Under the thruster of a small underwater vehicle, one part carries torch, camera and ballast: 10 N in all.

Datum: top face, x aft, y starboard.

- Strut foot above: 46 x 11 mm with round ends, x = -21 to 25, reaching 1 mm below the datum. M3 x 25 bolts from below at x = -11 and 7.5; their 4 mm nuts start 12.7 mm above the datum.
- Torch clip on top: M3 screws at x = -11 and 13, y = -12.
- Camera: 1/4-20 screw from above at x = -52.5; it should slide out forward.
- Ballast box below: M3 bolt from below at x = 28 into a 6 mm cross dowel, 32 mm long, locked by an M3 screw from aft; M3 screw from above at x = 36.
- Two guide strips below: M3 countersunk screws at x = -22, y = ±11.
- Balance bar to starboard: M4 bolt at x = 11, entering 9 mm.
- Weight in water: up to 25 g.
- 5 a year.

Strength hardly matters: 10 N at the camera's screw, 30.5 mm ahead of the strips' screws, bends the 17.4 x 12 mm left between and beside their countersinks with 0.7 MPa. Weight in water and room for fasteners decide.

The bar measures 112 x 31 x 12 mm, at most 42 cm³. In acetal it weighs about 17 g in water; in aluminium it would be 71 g. Acetal also does not corrode and takes threads.

The 12 mm thickness leaves 3 mm above and below the cross dowel. The 31 mm width holds the strips' screws at y = ±11 and nearly covers the dowel.

A pocket 1 mm deep takes the strut's foot, so the bolts need not resist twisting. Their heads are sunk to 7.8 mm below the top: 7.8 + 12.7 + 4 = 24.5 mm, which a 25 mm bolt just fills. A 6.8 mm slot, open at the front, lets the camera slide off with its screw only loosened.

It is milled from the top, then turned over for the counterbores and faced; the side and end holes are drilled.

The part in build123d (millimetres):

```python
"""Rail. Top face at z = 0."""

from build123d import *

M3_CLEAR = 3.4
M3_HEAD = 6.2
FOOT_X = (-21, 25)
FOOT_W = 11
FOOT_SINK = 1
FOOT_PLAY = 0.4
BOLT_X = (-11, 7.5)
RAIL_X = (-72, 40)
RAIL_W = 31
RAIL_T = 12
RAIL_R = 2
RAIL_SLOT, CAMERA_SCREW_X, RAIL_SEAT, STRIP_SINK = 6.8, -52.5, 7.8, 6.8
CLIP_SCREWS, CLIP_SCREW_Y = (-11, 13), -12
STRIP_SCREW_X = -22
STRIP_SCREW_Y = 11
DOWEL_X = 28
DOWEL_HOLE = 6.1
BOX_SCREW_X = 36
DOWEL_SCREW_Y = -5
TRIM_X = 11
TRIM_TAP = 10.5
LOW = (Align.CENTER, Align.CENTER, Align.MIN)


def rod(start, way, d, length, mode=Mode.ADD):
    """A cylinder from a point along a direction."""
    with Locations(Plane(start, z_dir=way)):
        Cylinder(d / 2, length, align=LOW, mode=mode)


def bore(start, way, d, depth, point=False):
    """A hole from a point along a direction; a blind drilled one ends in the drill's point."""
    rod(start, way, d, depth, Mode.SUBTRACT)
    if point:
        with Locations(Plane(Vector(start) + Vector(way).normalized() * depth, z_dir=way)):
            Cone(d / 2, 0, 0.3 * d, align=LOW, mode=Mode.SUBTRACT)


def countersink(start, way, d):
    with Locations(Plane(start, z_dir=way)):
        Cone(d / 2, 0, d / 2, align=LOW, mode=Mode.SUBTRACT)


def foot(z, play):
    with BuildSketch(Plane.XY.offset(z)) as sketch:
        with Locations((sum(FOOT_X) / 2, 0)):
            SlotOverall(FOOT_X[1] - FOOT_X[0] + play, FOOT_W + play)
    return sketch.sketch


with BuildPart() as rail:
    with BuildSketch():
        with Locations((sum(RAIL_X) / 2, 0)):
            RectangleRounded(RAIL_X[1] - RAIL_X[0], RAIL_W, RAIL_R)
        with Locations((RAIL_X[0], 0)):
            SlotCenterPoint((0, 0), (CAMERA_SCREW_X - RAIL_X[0], 0), RAIL_SLOT, mode=Mode.SUBTRACT)
    extrude(amount=-RAIL_T)
    extrude(foot(0, FOOT_PLAY), -FOOT_SINK, mode=Mode.SUBTRACT)
    for x in (*BOLT_X, DOWEL_X, BOX_SCREW_X):
        bore((x, 0, 0), (0, 0, -1), M3_CLEAR, RAIL_T)
    for x in BOLT_X:
        bore((x, 0, -RAIL_SEAT), (0, 0, -1), M3_HEAD, RAIL_T)
    for x in CLIP_SCREWS:
        bore((x, CLIP_SCREW_Y, 0), (0, 0, -1), 3, RAIL_T)
    for side in (-1, 1):
        bore((STRIP_SCREW_X, side * STRIP_SCREW_Y, 0), (0, 0, -1), M3_CLEAR, RAIL_T)
        countersink((STRIP_SCREW_X, side * STRIP_SCREW_Y, 0), (0, 0, -1), STRIP_SINK)
    bore((DOWEL_X, -RAIL_W, -RAIL_T / 2), (0, 1, 0), DOWEL_HOLE, 2 * RAIL_W)
    bore((RAIL_X[1], DOWEL_SCREW_Y, -RAIL_T / 2), (-1, 0, 0), 3, RAIL_X[1] - DOWEL_X)
    bore((TRIM_X, RAIL_W / 2, -RAIL_T / 2), (0, -1, 0), 4, TRIM_TAP)
    bore((TRIM_X, RAIL_W / 2, -RAIL_T / 2), (0, -1, 0), 3.3, TRIM_TAP + 2, point=True)

result = rail.part
```
